Operators use this panel at the back of a mobile robot: it holds two push buttons and a charging connector, all for 22.5 mm holes, and closes an opening in the plastic cover. Heights count from the steel ledge on which it stands, sides from the middle, as seen from behind. The opening is 424 mm wide at the ledge and 380 at 45 mm up; at its ends the cover lies 14 mm in front of the panel. Buttons sit at 134 to each side and the connector at 82 left, all 26 up. A camera on the ledge looks out with lenses at 13 up, within 32 of the middle. An M6 earth screw goes 185 left, 14 up. The ledge has M4 nuts at 56 and 168 to each side, 20 behind the panel's face; the inner pair also holds the camera. Buttons are pushed with up to 60 N; 200 panels a year.

A flat face with a foot is enough: 1.5 mm DC01, laser-cut and folded once. At 200 a year the laser also makes every cut-out, with no punch tools.

The face is 444 mm wide, so each end hides 10 mm behind the cover's opening. It rises 44 mm above the ledge and stops 1 mm below the opening's upper edge.

The foot folds inward for 39.5 mm and carries four 4.5 mm holes over the nuts. The outer pair fixes the panel. The inner pair takes the camera's screws through the foot, so camera and window stay in line. The foot also stiffens the face where the buttons are pushed.

The three 22.5 mm holes leave nearly 7 mm of sheet above them. The camera looks through a window of 78 × 11 mm with round corners. There is also a 6.6 mm hole for the earth screw. The face has no other holes, as one with nothing in it would stand open in a panel that has to close the cover.

CAD program (build123d, mm):

```python
"""Rear panel. The ledge lies at y = 159, and +x points left as seen from behind."""

from math import cos, radians, sin, tan
from build123d import *

CLEAR = {3: 3.4, 4: 4.5, 5: 5.5, 6: 6.6, 8: 9, 10: 11}
PANEL_HOLE = 22.5  # IEC 60947-5-1 hole for 22 mm devices, 22.3 to 22.7
SLOT_HIGH = 157
SLOT_PLATE_T = 2
COVER_Y = 674
RECESS = 18
PANEL_TOP = 204
PANEL_HALF, PANEL_T, PANEL_Z = 222, 1.5, 185
BUTTON_X, SOCKET_X, CAMERA_WINDOW, CAMERA_Z, EARTH_SCREW = 134, -82, (78, 11), 172, (-185, 173)
PANEL_FOOT, PANEL_SCREW_Y, CAMERA_EAR = 38, 636, 56
LEDGE = SLOT_HIGH + SLOT_PLATE_T
PANEL_Y = COVER_Y - RECESS


def rounded(points, radius):
    """A polygon with round corners."""
    turning = sum(a[0] * b[1] - a[1] * b[0] for a, b in zip(points, [*points[1:], points[0]]))
    with BuildSketch() as outline:
        Polygon(*(points if turning > 0 else points[::-1]), align=None)
        if radius:
            fillet(outline.vertices(), radius)
    return outline.sketch


def window(x0, x1, y0, y1, radius=10):
    return rounded([(x0, y0), (x1, y0), (x1, y1), (x0, y1)], radius)


def angle_section(along, rise, t, lean=0):
    """Sheet bent at an inside radius of one thickness: a leg along +x, and a leg up +y that leans over it."""
    slant = tan(radians(lean))
    heel = t / cos(radians(lean)) + t * slant
    top = Vector(rise * slant, rise)
    with BuildSketch() as section:
        Polygon((0, 0), (along, 0), (along, t), (heel, t), top + Vector(cos(radians(lean)), -sin(radians(lean))) * t, top, align=None)
        fillet(section.vertices().sort_by_distance((0, 0))[0], 2 * t)
        fillet(section.vertices().sort_by_distance((heel, t))[0], t)
    return section.sketch


def foot_flange(x0, x1, low, reach, t):
    """A flange folded up from the lower edge of a web that lies in XY."""
    with BuildPart() as flange:
        with BuildSketch(Plane((x0, low, 0), x_dir=(0, 1, 0), z_dir=(1, 0, 0))):
            add(angle_section(3 * t, t + reach, t))
        extrude(amount=x1 - x0)
    return flange.part


def facing(point, out, right=None):
    """A place whose z looks along out; on an upright face its y is up."""
    out = Vector(out)
    return Location(Plane(point, x_dir=right or (Vector(0, 0, 1).cross(out) if out.X or out.Y else (1, 0, 0)), z_dir=out))


def end_panel(cut_outs):
    """The face lies in XY with its outside down and y the height above the floor; the foot folds up."""
    with BuildPart() as panel:
        with BuildSketch():
            add(window(-PANEL_HALF, PANEL_HALF, LEDGE + 2 * PANEL_T, PANEL_TOP - 1, 0))
            add(cut_outs, mode=Mode.SUBTRACT)
        extrude(amount=PANEL_T)
        add(foot_flange(-PANEL_HALF, PANEL_HALF, LEDGE, PANEL_FOOT, PANEL_T))
        with Locations(*[facing((k * CAMERA_EAR, LEDGE, PANEL_Y - PANEL_SCREW_Y), (0, -1, 0)) for k in (-3, -1, 1, 3)]):
            Hole(CLEAR[4] / 2, 2 * PANEL_T)
    return panel.part


with BuildSketch() as cut_outs:
    with Locations(*[(-x, PANEL_Z) for x in (-BUTTON_X, BUTTON_X, SOCKET_X)]):
        Circle(PANEL_HOLE / 2)
    with Locations((-EARTH_SCREW[0], EARTH_SCREW[1])):
        Circle(CLEAR[6] / 2)
    with Locations((0, CAMERA_Z)):
        RectangleRounded(*CAMERA_WINDOW, 3)

result = end_panel(cut_outs.sketch)
```
